Cartons on a short roller conveyor must stop at its end, square and always in the same place, so that a robot can pick them. We need the piece that stops them, 120 a year.

Heights are from the floor, widths from the conveyor's centreline. The two side rails end flush with each other. They are 110 mm high with their tops at 695, and reach 224 mm out on each side. In each rail's end are two M8 threads, 213 out, at heights 605 and 675.

The rollers' tops are at 672. Cartons are 266 or 375 mm wide and at least 255 high, weigh up to 14 kg and arrive at no more than 0.4 m/s. People reach over the stop to clear a jam, so its top must not cut them.

A carton of 14 kg at 0.4 m/s brings 1.1 J, so this is a matter of shape more than strength. I use one piece of 3 mm S235, laser-cut, bent once and powder-coated.

It covers both rail ends, 448 mm wide, and rises from their lower edge to 720 mm. That is 25 mm above the rails and 48 above the rollers: enough to meet a carton well above its bottom edge, and low enough to reach over.

The top is turned 32 mm away from the cartons. A forearm then rests on a flat ledge instead of an upright cut edge, and the flange stiffens the free span between the rails.

Four 9 mm holes match the threads, so the plate comes off to reach a jam or a roller. It bears directly on the rail ends, which set the stopping place. The remaining open edges are broken before coating. That isn't enough at the ledge's two outer corners: left square, they would stand out 32 mm at thigh height, where they could cut whoever leans over. So they are rounded to a radius of 10 mm in the laser-cut blank.

The part in build123d (millimetres):

```python
"""Conveyor end. The cartons' stop; its top edge is turned outward.

The origin lies on the conveyor's centreline, in the plane of the rail ends, 640 mm above the floor; y points up, and z away from the cartons.
"""

from dataclasses import dataclass
from build123d import *

PITCH = {3: 0.5, 4: 0.7, 5: 0.8, 6: 1, 8: 1.25, 12: 1.75, 16: 2}
CLEAR = {3: 3.4, 4: 4.5, 5: 5.5, 6: 6.6, 8: 9, 12: 13.5, 16: 17.5}
SHEET = 2
CONVEYOR_W = 390
CHANNEL = (110, 32, 3)
STOP_RISE = 25
(BLOCK_W, BLOCK_T), BLOCK_SCREWS, EYE, EYE_Y = (22, 20), 70, (36, 64, 4), -420
CONVEYOR_OUT = CONVEYOR_W / 2 - CHANNEL[2] + CHANNEL[1]
DOWN = (Align.CENTER, Align.CENTER, Align.MAX)
Z = Vector(0, 0, 1)


def folded(points, plane, t=SHEET):
    """Section of a bent sheet: its outer face runs through the points, and the metal lies to their left."""
    corners = [Vector(p) for p in points]
    normals = [Z.cross((b - a).normalized()) for a, b in zip(corners, corners[1:])]
    inner = [p + (m + n) * (t / (1 + m.dot(n))) for p, m, n in zip(corners, normals[:1] + normals, normals + normals[-1:])]
    with BuildSketch(plane) as sketch:
        Polygon(*[(p.X, p.Y) for p in corners + inner[::-1]], align=None)
        for side, radius in ((corners, 2 * t), (inner, t)):
            for p in side[1:-1]:
                fillet(sketch.vertices().sort_by_distance(p)[0], radius)
    return sketch.sketch


@dataclass
class Holes:
    """Like holes, each with its mouth and direction."""
    places: list
    d: float
    depth: float
    tap: float = 0
    tap_depth: float = 0
    countersink: float = 0
    ream: float = 0
    pitch: float = 0

    def seats(self, sunk=0):
        return [Location(Plane(at + way * sunk, z_dir=-way)) for at, way in self.places]

    def threads(self):
        return [{"male": False, "d": self.tap, "pitch": PITCH[self.tap], "from": at, "to": at + way * self.tap_depth} for at, way in self.places]


def corners_of(size, z, way, at=(0, 0)):
    return [(Vector(at[0] + i * size[0] / 2, at[1] + j * size[1] / 2, z), way) for i in (-1, 1) for j in (-1, 1)]


def plain(places, m, depth):
    return Holes(places, CLEAR[m], depth + 0.5)


def drill(*patterns):
    for holes in patterns:
        with Locations(*holes.seats()):
            Cylinder((holes.ream or holes.d) / 2, holes.depth, align=DOWN, mode=Mode.SUBTRACT)
            if holes.tap:
                Cylinder(holes.tap / 2, holes.tap_depth, align=DOWN, mode=Mode.SUBTRACT)
            if holes.countersink:
                Cone(1, holes.countersink / 2, holes.countersink / 2 - 1, align=DOWN, mode=Mode.SUBTRACT)


BLOCK_X = CONVEYOR_OUT - BLOCK_W / 2

half = CHANNEL[0] / 2
with BuildPart() as end:
    extrude(folded([(-half, 0), (half + STOP_RISE, 0), (half + STOP_RISE, CHANNEL[1])], Plane.YZ, CHANNEL[2]), amount=CONVEYOR_OUT, both=True)
    fillet(end.edges().filter_by(Axis.Y).group_by(Axis.Z)[-1], 10)  # the ledge's free corners, rounded in the blank
    drill(plain(corners_of((2 * BLOCK_X, BLOCK_SCREWS), CHANNEL[2], -Z), 8, CHANNEL[2]))

result = end.part
```
